Design the outer shell of a toy truck's cab, which a child must be able to look into from the front, sides and back, and which must stay on under a 90 N upward pull. With x back from the front axle, y from the centre line and z up from the floor, it stands on a 0.91 mm deck, 34 mm wide, at z = 22.5, with slots 1.1 x 6 mm at x = 15 to 16.1, y = ±8, and on 0.91 mm ledges at z = 17.5, notched from x = -17.1 to -12.9 and inwards to y = ±24.2. It clears front tyres of 21.5 mm centred at z = 10.75, a bed wall at x = 17.3 and a canopy at z = 59.2, and lets a grille 36 mm wide show through the nose from z = 22.5 to 32; its roof's underside, at z = 56.9, holds down a window moulding. We make 200,000 a year, for sandpits and damp.

The faces lean and the nose is bowed, so folding would leave open corners. I draw one shell from 0.61 mm DC01 in three stages, then trim, pierce, deburr and paint it. The deburring can't be skipped: skirts and wheel arches end in bare cut edges that a child will touch. No wall narrows towards the open bottom, so the shell leaves the punch. Corners have a 3 mm outside radius and the roof edge 2.2 mm.

The windscreen opening cuts into roof and sides. The side windows sit in shallow recesses whose ramps run along the draw. The wheel arch, of 14 mm radius, clears the tyre by 1.3 mm at the top.

Four tabs go through the ledges and deck and are bent under, with a 0.4 mm inside radius. If two of them take the whole 90 N, each carries 45 N acting 0.7 mm from the wall. On a 4 mm tab that is 128 MPa. Bending after painting cracks the film, so rust will start there.

CAD program (CadQuery, mm):

```python
"""Cab. One drawn shell. Its back wall sits on the deck and its skirts on the outriggers, its tabs hold it down, and it shuts window and interior in."""

from math import cos, pi, radians, tan
import cadquery as cq

SKIN = 0.61
PLATE = 0.91
PLAY = 0.25
DECK_Z = 22.5
FRAME_HALF = 17
SKIRT_Z, NOSE_Z, SILL_Z, ROOF_Z = 17.5, 25, 40.5, 57.5
NOSE_X, NOSE_LEAN, SCREEN_LEAN, BOW = -24.5, 19.5, 21, 1.3  # NOSE_X and BACK_X: at the sill
BACK_X, BACK_LEAN, BACK_TOP_LEAN = 14.8, 4.5, 12
CAB_ROWS = [(13, 25.3), (NOSE_Z, 25), (27.5, 24.3), (35.5, 24), (36.7, 23.5), (SILL_Z, 23.2), (ROOF_Z, 21.9)]  # height, half width
CORNER_R, ROOF_R = 3, 2.2
CHIN_X, ARCH_Z, ARCH_R = (-27.5, -18.5), 8.8, 14
PILLAR_X, ROOF_EDGE_HALF = (-14.3, -9.3), 19  # PILLAR_X: at the sill and at the roof
SIDE_WINDOW = [(-8.2, 41.6), (7, 41.6), (3.6, 54), (-6.8, 54)]
RECESS_Y, RECESS_X, RECESS_RUN = 22.2, (-8.7, 5.8), (-2, 5, -2)  # RECESS_RUN: front, back and lower ramp, per mm of depth
REAR_WINDOW_HALF, REAR_WINDOW_Z = 15.5, (42, 53)
GRILLE_HALF = 18
GRILLE_Z = 32
SKIRT_TAB_X, BACK_TAB_Y, BACK_TAB_W, TAB_LEG, TAB_R = (-17, -13), 8, 5, 2.4, 0.4
OUTRIGGER_Z = SKIRT_Z - PLATE  # underside of the chassis' outriggers: the skirt stands on them and its tabs hook under them


def slope(angle):
    return tan(radians(angle))


def nose_x(z):
    return NOSE_X + (z - SILL_Z) * slope(NOSE_LEAN if z < SILL_Z else SCREEN_LEAN)


def back_x(z):
    return BACK_X - (max(z, NOSE_Z) - SILL_Z) * slope(BACK_LEAN if z < SILL_Z else BACK_TOP_LEAN)


def box_corners(u0, u1, v0, v1, r=0):
    return [(u0, v0, r), (u1, v0, r), (u1, v1, r), (u0, v1, r)]


def outline(corners):
    """A sketch through corners (u, v) or (u, v, radius)."""
    points = [c[:2] for c in corners]
    sketch = cq.Sketch().polygon([*points, points[0]])
    for u, v, r in (c for c in corners if c[2:] and c[2]):
        sketch = sketch.vertices(cq.selectors.NearestToPointSelector((u, v, 0))).fillet(r).reset()
    return sketch


def prism(corners, axis, start, end):
    """An outline in (y, z), (x, z) or (x, y), drawn out along X, Y or Z."""
    plane, sign = {"X": ("YZ", 1), "Y": ("XZ", -1), "Z": ("XY", 1)}[axis]
    return (
        cq.Workplane(plane)
        .workplane(offset=sign * start)
        .placeSketch(outline(corners))
        .extrude(sign * (end - start))
    )


def folded(wall, side, top, under, axis, start, end):
    """Tab that runs down from a wall's outside, bends inward below a plate's underside, and is drawn out along an axis."""
    inside, tip = wall - side * SKIN, wall - side * (SKIN + TAB_R + TAB_LEG)
    return prism(
        [(wall, top), (wall, under - SKIN, TAB_R + SKIN), (tip, under - SKIN),
         (tip, under), (inside, under, TAB_R), (inside, top)],
        axis, start, end,
    )


def hull(rows, inset, corner_r, top_r):
    """The cab's bowed, leaning body through rows of (height, half width), with nose and back set in."""
    plans = []
    for z, half in rows:
        front, back = nose_x(z) + inset / cos(radians(SCREEN_LEAN)), back_x(z) - inset
        plan = (
            cq.Sketch()
            .arc((front + BOW, half), (front, 0), (front + BOW, -half))
            .segment((back, -half))
            .segment((back, half))
            .close()
            .assemble()
            .vertices()
            .fillet(corner_r)
            .reset()
        )
        plans.append(plan.moved(cq.Location(cq.Vector(0, 0, z))))
    return cq.Workplane("XY").placeSketch(*plans).loft(ruled=True).faces(">Z").edges().fillet(top_r)


def recesses(inset):
    """The two side windows' recesses. Their ramps run along the draw, and fade out toward the roof."""
    floor = cq.Plane(origin=(0, inset - RECESS_Y, SILL_Z), xDir=(1, 0, 0), normal=(0, -1, slope(1)))
    sections = []
    for depth in (0, 1.5):
        front, back, foot = (edge + run * depth for edge, run in zip((*RECESS_X, 0.5), RECESS_RUN))
        section = outline(box_corners(front, back, foot, 22, 1 + depth))
        sections.append(section.moved(cq.Location(cq.Vector(0, 0, depth))))
    return cq.Workplane(floor).placeSketch(*sections).loft().mirror("XZ", union=True)


def cab_half(z):
    """Half the cab's width at a height."""
    (z0, y0), (z1, y1) = next(pair for pair in zip(CAB_ROWS, CAB_ROWS[1:]) if z <= pair[1][0])
    return y0 + (y1 - y0) * (z - z0) / (z1 - z0)


def cab_form(inset):
    """The drawn cab's outside (0) or inside (SKIN), before it is trimmed."""
    rows = [(min(z, ROOF_Z - inset), half - inset) for z, half in CAB_ROWS]
    return hull(rows, inset, CORNER_R - inset, ROOF_R - inset).cut(recesses(inset))


SKIRT_Y = cab_half(SKIRT_Z)
TAB_FLAT = PLATE - TAB_R + (TAB_R + SKIN / 2) * pi / 2 + TAB_LEG  # through the chassis, round the bend, and on
BROW = [(PILLAR_X[1], -ROOF_EDGE_HALF), (PILLAR_X[1] - 2 * BOW, 0, 0.95 * ROOF_EDGE_HALF ** 2 / (2 * BOW)), (PILLAR_X[1], ROOF_EDGE_HALF)]  # the roof's bowed front edge
GRILLE_NOTCH = box_corners(-GRILLE_HALF - PLAY, GRILLE_HALF + PLAY, DECK_Z, GRILLE_Z + PLAY, 0.5)
CAB_WINDOWS = [*[([(x, z, 0.5) for x, z in SIDE_WINDOW], "Y", *span) for span in ((-30, -15), (15, 30))],
               (box_corners(-REAR_WINDOW_HALF, REAR_WINDOW_HALF, *REAR_WINDOW_Z, 1), "X", 8, 20)]


def cab_trims(tabs):
    """What is trimmed from the drawn cab: (outline, axis, from, to). tabs: with the tabs still straight."""
    reach = (ARCH_R ** 2 - (SKIRT_Z - ARCH_Z) ** 2) ** 0.5
    peak = ARCH_Z + ARCH_R ** 2 / (SKIRT_Z - ARCH_Z)  # where the arch's end tangents meet
    (a, b), tip = SKIRT_TAB_X, SKIRT_Z - TAB_FLAT
    skirt_tab = [(a, SKIRT_Z), (a, tip), (b, tip), (b, SKIRT_Z)] if tabs else []
    skirt = [(-40, 5), (-40, NOSE_Z), (CHIN_X[0], NOSE_Z), (CHIN_X[1], SKIRT_Z), *skirt_tab,
             (-reach, SKIRT_Z), (0, peak, ARCH_R - 0.01), (reach, SKIRT_Z), (25, SKIRT_Z), (25, 5)]
    a, b, tip = BACK_TAB_Y - BACK_TAB_W / 2, BACK_TAB_Y + BACK_TAB_W / 2, DECK_Z - TAB_FLAT
    saddle = [(FRAME_HALF + 0.5, 5), (FRAME_HALF + 0.5, DECK_Z, 0.5)] + ([(b, DECK_Z), (b, tip), (a, tip), (a, DECK_Z)] if tabs else [])
    saddle += [(-c[0], *c[1:]) for c in saddle[::-1]]
    pillar = [(-30, SILL_Z), (PILLAR_X[0], SILL_Z, 1.2), (PILLAR_X[1], ROOF_Z - 0.5), (PILLAR_X[1], ROOF_Z + 1), (-30, ROOF_Z + 1)]
    half = ROOF_EDGE_HALF
    return [(skirt, "Y", -30, 30), (saddle, "X", 10, 25), (GRILLE_NOTCH, "X", -35, -20),
            (pillar, "Y", -30, -half), (pillar, "Y", half, 30), ([(-30, -half), *BROW, (-30, half)], "Z", SILL_Z, ROOF_Z + 1)]


fitted = True

cab = cab_form(0).cut(cab_form(SKIN))
for trim in cab_trims(tabs=not fitted) + CAB_WINDOWS:
    cab = cab.cut(prism(*trim))
if fitted:  # four tabs, bent under the outriggers and the deck
    for side in (-1, 1):
        cab = cab.union(folded(side * SKIRT_Y, side, SKIRT_Z + 0.01, OUTRIGGER_Z, "X", *SKIRT_TAB_X))
        y = side * BACK_TAB_Y
        cab = cab.union(folded(back_x(DECK_Z), 1, DECK_Z, DECK_Z - PLATE, "Y", y - BACK_TAB_W / 2, y + BACK_TAB_W / 2))

result = cab
```
